To trip even with its handle held on, a breaker hangs its toggle's upper pivot on a latched lever, which this part is; 60,000 a year, 5,000 operations. From its own 5 mm pivot pin, counting toward the load end: the toggle's 5 mm rivet sits at 19 mm and 7 mm ahead, between links 3.3 mm apart; the knee's 7 mm collar rests against the lever with its centre at 19 mm and 20 mm behind; and a latch hook, its tip at 54.5 mm and its face 8.5 mm behind, must overlap it by 1.5 mm. The toggle pushes forward with up to 950 N, when a fault throws the contacts. Released, the lever swings forward about 20° and the latch must not drop in behind it; a 5 mm pin, circling at 32.5 mm radius about a point at 25 mm and 19.5 mm behind, then pushes it back 1.8° past the latch. Spacers on the pivot leave 3.24 mm.

Everything this lever does lies in one plane, so it is a single blanked plate. At 3.04 mm it fills the 3.24 mm between the spacers and runs free between the links.

The latch sits 56 mm from the pivot and the toggle only 19 mm, so the latch holds 950 × 19 / 56 = 322 N. That is 322 / (1.5 × 3.04) = 71 MPa on the ledge. Behind the ramp the plate narrows to about 6 mm, where the latch's force gives 322 × 18 / 18 mm³ = 322 MPa in bending. Case-hardened 16MnCr5 takes that and keeps the sliding faces from wearing. The ledge and the two 5.1 mm bores are ground after hardening, because the bite is only 1.5 mm.

Below the ledge an edge curves about the pivot for 2° more than the swing, so the latch's hook rides on it and cannot drop in. A sloping edge on the front takes the reset pin and turns its arc into the return stroke. A short upright face meets the knee's collar and stops it just short of straight.

The model, in CadQuery:

```python
"""Cradle, at its finished size: reset ramp, latch ledge, guard arc, and the knee's stop.

The solid's origin is its pivot, with x away from the load end and y forward. The points below are measured
up from the breaker's load end and forward from its mounting face. For a blank, stock is what the ledge keeps for grinding.
"""

import cadquery as cq
from math import acos, atan2, cos, degrees, dist, radians, sin


def step(point, length, angle):
    """The point that lies so far away, at an angle."""
    return point[0] + length * cos(radians(angle)), point[1] + length * sin(radians(angle))


def bearing(start, end):
    return degrees(atan2(end[1] - start[1], end[0] - start[0]))


def turned(point, angle, about=(0, 0)):
    return step(about, dist(about, point), bearing(about, point) + angle)


def seen_from(origin, point):
    return point[0] - origin[0], point[1] - origin[1]


def swing(pivot, point, anchor, link):
    """How far a point turns clockwise about a pivot until it lies one link from the anchor."""
    arm, span = dist(pivot, point), dist(pivot, anchor)
    corner = degrees(acos((arm**2 + span**2 - link**2) / (2 * arm * span)))
    return bearing(pivot, point) - bearing(pivot, anchor) + corner


SHAFT = (102, 24)  # the axis of crossbar and arms
OPENING = 22
THICK = 3.04
PIN = 5
EYE = 5.1
ON = 27
TRIPPED = 10
OFF = -16.5
HUB = (116, 55)
KNEE = (122, 54.5)
CRADLE = (141, 74.5)
LINK = 27
LOWER_LINK = 18
ELBOW, CRANK = step(KNEE, LINK, 90), step(KNEE, LOWER_LINK, -80)  # the springs hold the knee just short of straight
RESET_R = 32.5
RESET_LAG = 28.5
CRADLE_LEDGE = (85, 66)
RESET_PIN = step(HUB, RESET_R, 90 - ON + RESET_LAG)
THROW = swing(CRADLE, KNEE, turned(CRANK, OPENING, SHAFT), LOWER_LINK)
COLLAR = 7


def outline(corners):
    """A polygon, in which a third number rounds that corner."""
    points = [c[:2] for c in corners]
    shape = cq.Sketch().polygon(points + points[:1])
    for x, y, radius in (c for c in corners if len(c) == 3):
        shape = shape.reset().vertices(cq.selectors.NearestToPointSelector((x, y, 0))).fillet(radius)
    return shape.reset()


def plate(corners, holes, diameter, thickness):
    return (
        cq.Workplane("XY")
        .placeSketch(outline(corners))
        .extrude(thickness)
        .faces(">Z")
        .workplane(origin=(0, 0, 0))
        .pushPoints(holes)
        .hole(diameter)
    )


stock = 0

off, tripped = turned(RESET_PIN, ON - OFF, HUB), turned(turned(RESET_PIN, ON - TRIPPED, HUB), THROW, CRADLE)
slope, knee_stop, ledge = bearing(off, tripped), KNEE[0] + COLLAR / 2, step(CRADLE_LEDGE, stock, 90)
ramp = [step(step(pin, PIN / 2, slope - 90), run, slope) for pin, run in ((tripped, 1.3), (off, -3.3))]
guard = turned(CRADLE_LEDGE, THROW + 2, CRADLE)
reach = dist(CRADLE, CRADLE_LEDGE)
bulge = step(CRADLE, reach / cos(radians(THROW / 2 + 1)), bearing(CRADLE, CRADLE_LEDGE) + THROW / 2 + 1)
side = [(146.7, 68.7, 5.5), (146.7, 80.3, 5.5), (136, 80.3, 5), (126, 87.3, 5), (116.2, 87.3, 5.5), (116.2, 75, 3),
        (*ramp[0], 2.5), (*ramp[1], 1.5), (ledge[0] + 3.5, ledge[1]), ledge, (*bulge, reach - 1), guard,
        (99, 48.5, 2), (99.5, 64.3, 4), (107.5, 64.3, 4), (115, 59.8, 20), (knee_stop, 58.5, 1.5),
        (knee_stop, 52.5, 0.8), (129.5, 53.3, 2), (137, 68.7, 3)]

result = plate([(*seen_from(CRADLE, c), *c[2:]) for c in side], [(0, 0), seen_from(CRADLE, ELBOW)], EYE, THICK)
```
